- A fore-and-aft tie in the second bay of a towed sonar cage, used in three places.
- Two tie the cross members under the cage's top. One runs between two centre posts and carries a water probe.
- Cross members and posts are all channels, 75 mm wide outside and 67 mm between their flanges, open aft. From the web's inside in the front one to the web's front face in the rear one is 941 mm.
- Probe: 8 kg, held by two clamp plates against the tie's vertical side, 286 and 626 mm from its front end. The probe's axis is 71 mm out from that side.
- Handling load: five times the probe's weight, 400 N.
- Seawater; nothing may trap air.
- Three ties a year.

The front end has to enter a channel with 67 mm between its flanges, so the section must be smaller than that. A 60 × 30 × 3 channel in S235 goes in with 7 mm to spare and can be welded to the web behind.

It stands with its 60 mm web upright. That gives the clamp plates a flat face, and it puts the stiff axis against the probe's weight. Two loads of 200 N give 61 N m; on 6.2 cm³ that is 10 MPa. The probe's 71 mm offset also twists each end with 14 N m, which gives about 42 MPa of shear in the 3 mm wall. The section is set by the fit and not by strength.

An open channel floods and drains by itself. One length of 941 mm, sawn square at both ends and without holes, serves all three places, so there is one line on the cut list.

CAD program (CadQuery, mm):

```python
"""Long stringer."""

import cadquery as cq

POST_WALL = 4
FRAMES = (250, 1195)

w, h, wall = 60, 30, 3
length = FRAMES[1] - FRAMES[0] - POST_WALL

result = (
    cq.Workplane("XY")
    .polyline([
        (-w / 2, 0),
        (w / 2, 0),
        (w / 2, h),
        (w / 2 - wall, h),
        (w / 2 - wall, wall),
        (-w / 2 + wall, wall),
        (-w / 2 + wall, h),
        (-w / 2, h),
    ])
    .close()
    .extrude(length)
)
```
